Between two belts in a robot's forearm runs a short upright axle. Its bearing carrier must shift to tension one belt.

Heights are from the top of the 16 mm plate that holds it:

- a bed in the plate, 52.2 wide and 30 long, floor at -4;
- through the floor, a round-ended window 24.5 wide and 28 long, and two slots for M4 screws from below, 19 either side of the axle;
- two flanged ball bearings, 8 x 16 x 5, flange 18 x 1.1, one at each end of the carrier; one must hold the axle's height and the other must be free to float;
- the axle's pulley turns from +4 up.

The belts pull 161 N at +13 and, the opposite way, 45 N at +30. Adjustment: 3 mm along the bed. 100 a year.

The carrier has to slide straight, clamp firmly and hold two bearings in line. One milled 6061 piece does it: a flange 26 x 52 x 6 mm with a 24 mm barrel below.

The flange's 52 mm width has 0.2 mm of play in the bed, so it can barely twist as it moves, and the 30 mm bed leaves room for the 3 mm of travel. Two M4 threads in the flange take the screws from below, so the belt is tensioned without reaching under the pulley.

Total height is 17 mm, from +2 to -15. With the lower bearing's flange 0.5 mm clear of the barrel's end, so that it can float, that sets the bearings' middles 14.7 mm apart. Before pre-tension, the 161 N pull alone loads the upper one with 161 x 27.2 / 14.7 = 298 N; the second belt relieves it.

The bore is 15.985 mm right through, a press fit for the upper bearing. The lowest 5 mm is opened to 16 mm, where the other bearing can float.

The model, in build123d:

```python
"""Cartridge. z = 0 is the top of its flange, 2 mm above the top of the plate; x runs along the bed."""

from build123d import *

def both_flanks(*places):
    """Each place, and its mirror image across the x axis."""
    return [(x, side * y) for x, y in places for side in (-1, 1)]


CARTRIDGE_L, CARTRIDGE_W, CARTRIDGE_T, CARTRIDGE_D, CARTRIDGE_H, CARTRIDGE_SCREWS = 26, 52, 6, 24, 17, both_flanks((0, 19))
AXLE_BEARING_D = 16
AXLE_BEARING_B = 5
CARTRIDGE_BORE = AXLE_BEARING_D - 0.015
DOWN = (Align.CENTER, Align.CENTER, Align.MAX)
FLIP = Rot(180, 0, 0)


def on_top(places, z):
    return Locations(*[Pos(x, y, z) for x, y in places])


def from_below(places, z):
    return Locations(*[Pos(x, y, z) * FLIP for x, y in places])


def drilled(diameter, depth):
    Cylinder(diameter / 2, depth, align=DOWN, mode=Mode.SUBTRACT)


def box_of(length, width, corner, place):
    with BuildSketch() as plan:
        with Locations(place):
            RectangleRounded(length, width, corner)
    return plan.sketch


with BuildPart() as cartridge:
    extrude(box_of(CARTRIDGE_L, CARTRIDGE_W, 4, (0, 0)), -CARTRIDGE_T)
    Cylinder(CARTRIDGE_D / 2, CARTRIDGE_H, align=DOWN)
    drilled(CARTRIDGE_BORE, CARTRIDGE_H)
    with from_below([(0, 0)], -CARTRIDGE_H):
        drilled(AXLE_BEARING_D, AXLE_BEARING_B)
    with on_top(CARTRIDGE_SCREWS, 0):
        drilled(4, CARTRIDGE_T)

result = cartridge.part
```
